To locate a tray on a belt under a pick-and-place robot, an air cylinder presses it sideways through two jaws, and this part spreads the cylinder's push to them. Heights count from the belt, lengths from the push line and depths from the mounting threads toward the tray: the cylinder's bracket, 8 mm thick, has its underside at 6 mm with M3 threads at ±12 mm; the jaws, 20 x 16 mm with two M3 screws 10 mm apart, stand at the same height, centred at −119 and +105 mm, with their faces 24.85 mm deep; and a photo sensor looks across from 7.3 mm upward. Trays arrive from the plus end while the pusher is drawn back 10 mm, the push reaches 2 x 201 mm² x 0.5 MPa = 200 N, and the yearly need is 60.

The bar has to fit between the moving belt and the bracket, in 6 mm of height. It is 5 mm thick and clears the belt by 1 mm, and it stays below the sensor's beam.

The push acts parallel to the bar's flat side, so its stiffness comes from its 29.5 mm depth. The left jaw takes 200 x 105 / 224 = 94 N. At 107 mm from the nearer screw that bends the bar by FL³/3EI = 0.05 mm.

It is milled from 6061-T6 flat bar, 260 mm long, and anodised. The two mounting screws are countersunk from below, because any head under the bar would rub on the belt. The jaws' M3 threads go through the full 5 mm.

The front edge lies 0.3 mm behind the jaws' faces, so the tray touches only the jaws. At the end where trays arrive, the edge slopes back 8 mm over 22 mm and turns in a tray's corner that would otherwise catch.

CAD program (build123d, mm):

```python
"""Pusher bar. Its origin is on its top, 6 mm above the belt, on the push line and 4 mm behind the mounting threads; the tray lies toward -y."""

import math
from types import SimpleNamespace as Sizes
from build123d import *

RIGHT = (1, 0, 0)
BACK = (0, 1, 0)
UP = (0, 0, 1)
DOWN = (0, 0, -1)
CUT = Mode.SUBTRACT
CLEAR = {2.5: 2.9, 3: 3.4, 4: 4.5, 5: 5.5, 6: 6.6, 8: 9}
RAIL_Y = (398, 698)
LANE_Y = sum(RAIL_Y) / 2
TRAY = Sizes(long=315, over_tabs=322.6, wide=135.9, high=12.19, columns=36, rows=8, pitch=(8, 15), pocket=2)  # JEDEC thick matrix tray
TRAY_PLAY = 0.2
JAW_PROUD = 0.3
RAMP = Sizes(tip=328, run=22, rise=8, nose_y=460)  # leads the tray in
JAW = (20, 16, 13)
JAW_X = (79, 303)
JAW_BOLTS = (-5, 5)
CYLINDER = Sizes(wide=54, thick=21, rods=12, rod=8, plate=8, plate_bolts=(-21, 21), bolts=22.5, inset=18, seat=16, grooves=(-3.5, 3.5), groove=(4, 3), cap=4)
PUSHER = Sizes(name="Pusher", size=60, length=112, out=13, stroke=10, x=198, y=666, base=8, base_bolts=(-39, 39), bar=(68, RAMP.tip), bar_t=5,
               plate=8, ties=(-12, 12), fitting="Elbow fitting", port_way=BACK,
               ports=[(13, CYLINDER.thick / 2, z) for z in (-94, -106)])  # the tray ends its stroke


def facing(point, way, along=None):
    """A place whose z points that way, and whose x lies along."""
    return Plane(point, x_dir=along, z_dir=way).location


def outline(points):
    """A sketch through (u, v) or (u, v, corner radius)."""
    with BuildSketch() as sketch:
        Polygon(*[p[:2] for p in points], align=None)
        for radius in sorted({p[2] for p in points if len(p) > 2}):
            corners = [p[:2] for p in points if p[2:] == (radius,)]
            fillet([v for v in sketch.vertices() if any(math.dist((v.X, v.Y), c) < 1e-4 for c in corners)], radius)
    return sketch.sketch


def prism(sketch, axis, span, mode=Mode.ADD):
    """Extrudes a sketch in (y, z), (x, z) or (x, y) along the remaining axis."""
    plane, way = {"x": (Plane.YZ, RIGHT), "y": (Plane.XZ, BACK), "z": (Plane.XY, UP)}[axis]
    extrude(Pos(Vector(way) * min(span)) * plane.location * sketch, amount=abs(span[1] - span[0]), dir=way, mode=mode)


def bosses(spots, way, d, length, mode=Mode.ADD):
    with Locations(*[facing(spot, way) for spot in spots]):
        Cylinder(d / 2, length, align=(Align.CENTER, Align.CENTER, Align.MIN), mode=mode)


def holes(spots, way, d, depth):
    bosses(spots, way, d, depth, CUT)


def countersunk(spots, way, d, depth):
    holes(spots, way, CLEAR[d], depth)
    with Locations(*[facing(spot, way) for spot in spots]):
        Cone(1.12 * d, d / 2, 0.62 * d, align=(Align.CENTER, Align.CENTER, Align.MIN), mode=CUT)


PUSHER_FACE = PUSHER.y - PUSHER.out - CYLINDER.plate
PUSHER_REACH = PUSHER_FACE - LANE_Y - TRAY.wide / 2 - TRAY_PLAY

(end, tip), edge = [x - PUSHER.x for x in PUSHER.bar], JAW_PROUD - PUSHER_REACH
with BuildPart() as bar:
    prism(outline([(end, edge, 3), (tip - RAMP.run, edge), (tip, edge + RAMP.rise, 2), (tip, 1, 3), (end, 1, 3)]), "z", (-PUSHER.bar_t, 0))
    countersunk([(x, -PUSHER.plate / 2, -PUSHER.bar_t) for x in PUSHER.ties], UP, 3, PUSHER.bar_t)
    holes([(jaw + u - PUSHER.x, JAW[1] / 2 - PUSHER_REACH, 0) for jaw in JAW_X for u in JAW_BOLTS], DOWN, 3, PUSHER.bar_t)

result = bar.part
```
